The hollow plastic forearm of a small robot is fixed to a metal flange through its 6 mm end wall, by four M4 screws on a 36 mm circle put in from inside. Each screw passes through a brass sleeve, 7 mm outside and as long as the wall is thick. This piece lies under the four screw heads, inside the forearm, and holds the wall against the flange. A hub reaches into the middle of the wall and carries a 24 mm washer and a screw head, which must pass. The room inside is 61 mm across, and is reached through a mouth 48 mm wide. The joint carries about 6.5 N m of bending, from any side, as flange and forearm roll together, indoors. We need 20 a year.

Four loose washers would do for the sleeves but would hold the plastic only in small spots. One ring joins them: it bottoms on the sleeves, which take the screws' clamping force, and backs the wall between them.

The bore is 25 mm, so the 24 mm washer passes and the forearm can come off with the hub left in place. The outside is 47 mm, so the ring goes in flat through the mouth. With 4.5 mm holes on the 36 mm circle, 3.25 mm of metal is left on both sides of each hole.

The pull of the bending is worst when it lies along a diagonal of the screws: one screw then takes it alone, 36 mm from the opposite one: 6.5 / 0.036 = 180 N. Flat 5052 sheet of 3 mm carries that easily, and the laser cuts outline and holes in one go.

The model, in CadQuery:

```python
"""Clamp ring."""

import cadquery as cq

CLEAR = {2.5: 2.9, 3: 3.4, 4: 4.5, 5: 5.5, 6: 6.6}

CLAMP_RING = (47, 25, 3)


outside, bore, t = CLAMP_RING
result = (
    cq.Workplane("XY")
    .circle(outside / 2)
    .circle(bore / 2)
    .polarArray(36 / 2, 45, 360, 4)
    .circle(CLEAR[4] / 2)
    .extrude(t)
)
```
